Index and middle finger of a prosthetic hand each need a stiff bone inside soft skins. One part should serve for both.

Datum: the pivot axis; X forward, Y to the back of the hand.
- Pivot pin: 5.97 mm.
- Pin of the thumb's link: 4 mm, at 17 mm radius, -42 degrees. It is pressed into the middle finger (4.02 mm) and runs through the index.
- Drive: a 4 mm dowel at 12.5 mm, -12 degrees, and an M3 countersunk screw at 12.5 mm, +26 degrees, whose head must lie flush.
- Channel in the skins: 11 mm wide; 15, 13, 11 and 10 mm deep round (36, -1), (51, -4), (61, -14) and (73, -33). A rubber pad is bonded over the end.
- Load across the tip: 75 N in the widest grip, 120 N when a helper forces the hand open. The link, close beside the index, then puts 900 N on its pin, and the index bears most of that. Sideways: 20 N.
- 800 a year.

The channel is curved in one plane only, so a flat plate can follow it. I cut it by laser from 5 mm 7075-T6, then drill and ream the holes in a jig, because cut edges are too rough for pins.

The bone tapers with its load: 14 mm deep at the pivot, 10 at (36, -0.5), 9 at (50, -4.5), 6.8 at (62, -15.5) and 4.4 at the tip. At the 10 mm section, 120 N x 50 mm / 83 mm³ gives 72 MPa, and the next sections bear about as much. The 20 N from the side gives 24 MPa at 5 mm of thickness.

Round the pivot the outline widens to enclose the link pin, dowel and screw, with 4 mm fillets. The dowel's hole is 4.02 mm, so that it slides on. The screw's hole is countersunk in both fingers, though only the index uses it; that keeps them one part.

CAD program (CadQuery, mm):

```python
"""Finger."""

import math
import cadquery as cq

FINGER_CRANK = (17, -42)
PIVOT_D = 6
SLIP = 0.02
BONE_T = 5
LINK_R = 4
LINK_PIN_D = 4
KNUCKLE_R = 4
TIE_R = 12.5
DOWEL_ANGLE = -12
TIE_ANGLE = 26
FINGER_BONE = [(0, 0, 7), (36, -0.5, 5), (50, -4.5, 4.5), (62, -15.5, 3.4), (73.5, -33, 2.2)]  # x and y from the pivot, half depth
SUNK_HEAD = (6.72, 1.86)
CLEAR_M3 = 3.4
LEAD_IN = 0.3


def polar(r, angle, about=(0, 0)):
    return about[0] + r * math.cos(math.radians(angle)), about[1] + r * math.sin(math.radians(angle))


def heading(a, b):
    return math.degrees(math.atan2(b[1] - a[1], b[0] - a[0]))


def around(items):
    return zip(items, [*items[1:], items[0]])


def belt(*rounds):
    """The plate inside a belt laid anticlockwise round circles (x, y, radius)."""
    out = [heading(a, b) - math.degrees(math.acos((a[2] - b[2]) / math.dist(a[:2], b[:2]))) for a, b in around(rounds)]
    outline = cq.Workplane("XY").moveTo(*polar(rounds[0][2], out[0], rounds[0]))
    for (a, b), (here, then) in zip(around(rounds), around(out)):
        sweep = (then - here) % 360
        outline = outline.lineTo(*polar(b[2], here, b))
        outline = outline.threePointArc(polar(b[2], here + sweep / 2, b), polar(b[2], here + sweep, b))
    return outline.close().extrude(BONE_T)


def corners(body):
    """The upright edges at which an outline has a kink: there two flat sides meet."""
    solid = body.val()
    return body.edges("|Z").filter(
        lambda e: all(f.geomType() == "PLANE" for f in e.ancestors(solid, "Face").Faces())
    )


DOWEL_AT, TIE_AT = polar(TIE_R, DOWEL_ANGLE), polar(TIE_R, TIE_ANGLE)

FINGER_HOLES = [((0, 0), PIVOT_D), (polar(*FINGER_CRANK), LINK_PIN_D), (DOWEL_AT, LINK_PIN_D + SLIP)]

pin = polar(*FINGER_CRANK)
finger = belt(FINGER_BONE[0], (*pin, LINK_R), (*polar(TIE_R + 3, 0), KNUCKLE_R), (*TIE_AT, KNUCKLE_R + 0.5))
for a, b in zip(FINGER_BONE, FINGER_BONE[1:]):
    finger = finger.union(belt(a, b))
finger = corners(finger).fillet(4)

# through holes, with a lead-in on both faces
for at, d in FINGER_HOLES:
    finger = finger.faces(">Z").workplane(origin=(0, 0, BONE_T)).pushPoints([at]).hole(d)
finger = finger.edges("%CIRCLE").filter(lambda e: e.IsClosed()).chamfer(LEAD_IN)

# countersunk screw, M3 to ISO 10642
finger = (
    finger.faces(">Z")
    .workplane(origin=(0, 0, BONE_T))
    .pushPoints([TIE_AT])
    .cskHole(CLEAR_M3, SUNK_HEAD[0], 90)
)

result = finger
```
